In a compact robot motor, a ring of magnets must be carried by a shaft that ends behind it. The carrier between them is wanted. The datum is the plane of the shaft's rear end, positive forward.

1. The shaft is 20.01 mm; its free length is 0 to 7 mm.
2. The magnets sit on a steel ring with a 62 mm bore, from 2.2 to 23.2 mm, which will be bonded on. It must be located along the axis.
3. A stationary bearing carrier, 38 mm across, reaches back to 7 mm inside the magnet ring.
4. An encoder ring, 41 × 56 × 1.6 mm, lies against the datum plane from behind and must run centred.
5. Another ring, 30 mm across, turns at a different speed inside it, from 0.4 to 1.6 mm behind the datum.
6. The stator's bore is 75 mm.
7. Torque peaks at 8.9 N m at up to 3,300 rpm; low inertia helps.
8. We need 450 a year.

Low inertia asks for aluminium, and 7075 keeps its strength in thin walls. Drum and bore are turned in one chucking, because any runout between them eats into the motor's air gap.

The drum is 61.97 mm across with a wall of only 1.25 mm, since the steel magnet ring stiffens it once bonded. A 66 mm flange, 2.2 mm thick, stops the ring and stays inside the 75 mm stator.

The web is 5 mm thick, which leaves 2 mm to the stationary bearing carrier. Its bore is 19.97 mm and is pressed on with retaining compound. Peak torque shears that joint by 890 N / 314 mm² = 2.8 MPa.

On the rear face a ridge 1 mm high and 40.96 mm across centres the encoder ring. Its inside is 38 mm, so it passes the 30 mm ring with 4 mm all round. The web's rear face, flush with the shaft's end, clears that ring by 0.4 mm.

CAD program (OpenSCAD, mm):

```openscad
/*
Large rotor cup. Forward is +z; the datum, the shaft's rear end, lies at z = -63.5.
*/

$fn = 180;

PRESS = 0.03;  // a pressed bore is this much under its nominal size
PLAY = 0.04;  // off a spigot that slides into its bore
LEAD = 0.5;  // lead-in chamfers

bearing = [50, 80, 13];  // bore, outside diameter, width
gear_width = 16;
shield = 2.5;
stack = 20;
overhang = 3.5;
rotor_bore = 62;
pin_room = 1.2;  // the sockets' pins stand over the end turns, so stator and gear screws lie this much further from the board
rotor_bearing = [20, 32, 7];
code_ring = [41, 56];

PROUD = 1;  // the output stands this far out of the housing
LIP = 3.5;  // housing's front wall, which holds the seal
CUP_WALL = 1.25;
BREAK = 0.3;  // chamfers of the web's bore and the ridge

z_bearing = -PROUD - LIP;
z_gear = z_bearing - bearing[2];
z_shield = z_gear - gear_width;
z_heads = z_shield - shield + pin_room;  // seats of the gear screws on the shield's rim
z_stack = z_heads - 2.5 - overhang;
z_rotor = z_stack - pin_room - stack - 1.5;  // rear face of rotor cup and shaft

// Revolves a profile of [diameter, z] about z.
module turned(profile) {
    rotate_extrude()
        polygon([for (p = profile) [p[0] / 2, p[1]]]);
}

module cup() {
    bore = rotor_bearing[0] - PRESS;
    drum = rotor_bore - 0.03;
    front = z_stack + 0.5;
    web = z_rotor + 5;
    pilot = code_ring[0] - PLAY;
    inside = drum - 2 * CUP_WALL;
    stop = z_stack - stack - 0.5;

    turned([
        [inside, front],
        [drum - 2 * LEAD, front],
        [drum, front - LEAD],
        [drum, stop],
        [rotor_bore + 4, stop],
        [rotor_bore + 4, z_rotor],
        // centres the code ring
        [pilot, z_rotor],
        [pilot, z_rotor - 1 + BREAK],
        [pilot - 2 * BREAK, z_rotor - 1],
        [pilot - 3, z_rotor - 1],
        [pilot - 3, z_rotor],
        [bore, z_rotor],
        [bore, web - BREAK],
        [bore + 2 * BREAK, web],
        [inside, web]
    ]);
}

cup();
```
